Between a screw's bearing housing and its motor's mounting plate, a rigid piece must span a shaft coupling and leave the coupling's clamp screw open to a key from above. With the bearing housing's face as zero: a 40 mm pilot stands 2.2 mm high, a 39 mm cover reaches 6.5, a 15 mm nut 11, and the 20 mm coupling runs from 12.5 to 41.5, of which the motor plate surrounds the last 5.5; four M4 threads lie on a 70 mm circle. The motor plate brings M3 screws on a 21.5 mm radius, at 0, 60, 120 and 180° round the lower half, and 3 mm H7 holes 19 mm to each side and 11 below the axis, for dowels pressed into this piece. The motor weighs 1.3 kg and gives 1.9 N m at peak; 300 are made a year.

Both ends must stay in line and the top must stay open, so I mill a flange and a trough from one piece of 6061-T6.

The length is 36 mm, which puts the motor plate round the last 5.5 mm of the coupling. The flange is a 59 mm square, 10 thick. Its 40 mm recess fits the pilot and is 7 deep, 0.5 mm clear of the bearing cover. A 22 mm hole lets the nut through.

The trough is round below and 56 mm wide, with walls 10.5 mm thick that stop 7 mm above the axis. Inside it is 35 mm wide and leaves 7.5 mm round the coupling. The walls are thick enough to take the M3 threads and the dowels in their end face.

The flange's four M4 heads sit outside the trough, where a straight key reaches them before the motor plate goes on.

The part in CadQuery (millimetres):

```python
"""Coupling housing. A flange on the bearing housing's pilot, and an open trough round the coupling.

z = 0 lies on the bearing housing's face, Z runs toward the motor, and Y is up.
"""

from math import cos, radians, sin, sqrt
import cadquery as cq

PITCH = {1.6: 0.35, 2: 0.4, 2.5: 0.45, 3: 0.5, 4: 0.7, 5: 0.8, 6: 1.0}
CLEAR = {1.6: 1.8, 2: 2.4, 2.5: 2.7, 3: 3.4, 4: 4.5, 5: 5.5}
DOWEL_PRESS = 0.01  # both dowel holes here hold m6 dowels and are reamed so much under size; the motor plate's are H7
LEAD_IN = 0.4  # chamfer on seats
HOUSING_EDGE = 0.4
PILOT_D = 40
FLANGE_W, FLANGE_T, BAY_L, BAY_W, BAY_INSIDE, BAY_TOP, BAY_R = 59, 10, 26, 56, 35, 7, 1
BAY_WAY, COVER_ROOM, BAY_THREAD = 22, 7, 6.5
BAY_HOLES = [(21.5 * cos(radians(a)), 21.5 * sin(radians(a))) for a in (0, -60, -120, -180)]
BAY_DOWELS, DOWEL_D, DOWEL_L = [(-19, -11), (19, -11)], 3, 8
ADAPTER_R = 2
MOTOR_PCD = 70
CORNERS = [(u * MOTOR_PCD / sqrt(8), v * MOTOR_PCD / sqrt(8)) for u in (-1, 1) for v in (-1, 1)]


def on_top(body, points):
    return body.faces(">Z").workplane(origin=(0, 0, 0)).pushPoints(points)


def drilled_depth(size, thread):
    return thread + 2.5 * PITCH[size]


def tapped(body, points, size, thread):
    body = on_top(body, points).hole(size, thread)
    return on_top(body, points).hole(size - PITCH[size], drilled_depth(size, thread))


def dowel_hole(body, points, d, depth):
    """Reamed to the dowel's depth, and drilled a little further."""
    body = on_top(body, points).cskHole(d, d + 2 * LEAD_IN, 90, depth)
    return on_top(body, points).hole(round(d) - 0.2, depth + 1)


def bay():
    outer, inner = BAY_W / 2, BAY_INSIDE / 2
    return (
        cq.Workplane("XY", origin=(0, 0, FLANGE_T))
        .moveTo(-outer, BAY_TOP)
        .lineTo(-outer, 0)
        .threePointArc((0, -outer), (outer, 0))
        .lineTo(outer, BAY_TOP)
        .lineTo(inner, BAY_TOP)
        .lineTo(inner, 0)
        .threePointArc((0, -inner), (-inner, 0))
        .lineTo(-inner, BAY_TOP)
        .close()
        .extrude(BAY_L)
        .edges("|Z")
        .edges(">Y")
        .fillet(BAY_R)
    )


part = (
    cq.Workplane("XY")
    .rect(FLANGE_W, FLANGE_W)
    .extrude(FLANGE_T)
    .edges("|Z")
    .fillet(ADAPTER_R)
    .faces("<Z")
    .edges()
    .chamfer(HOUSING_EDGE)
    .union(bay())
)

part = part.faces("<Z").workplane(origin=(0, 0, 0)).hole(PILOT_D, COVER_ROOM)
part = part.faces("<Z").edges(cq.selectors.RadiusNthSelector(-1)).chamfer(LEAD_IN)
part = part.faces("<Z").workplane(origin=(0, 0, 0)).hole(BAY_WAY, FLANGE_T)
part = part.faces("<Z").workplane(origin=(0, 0, 0)).pushPoints(CORNERS).hole(CLEAR[4], FLANGE_T)

part = tapped(part, BAY_HOLES, 3, BAY_THREAD)
part = dowel_hole(part, BAY_DOWELS, DOWEL_D - DOWEL_PRESS, DOWEL_L / 2)

result = part
```
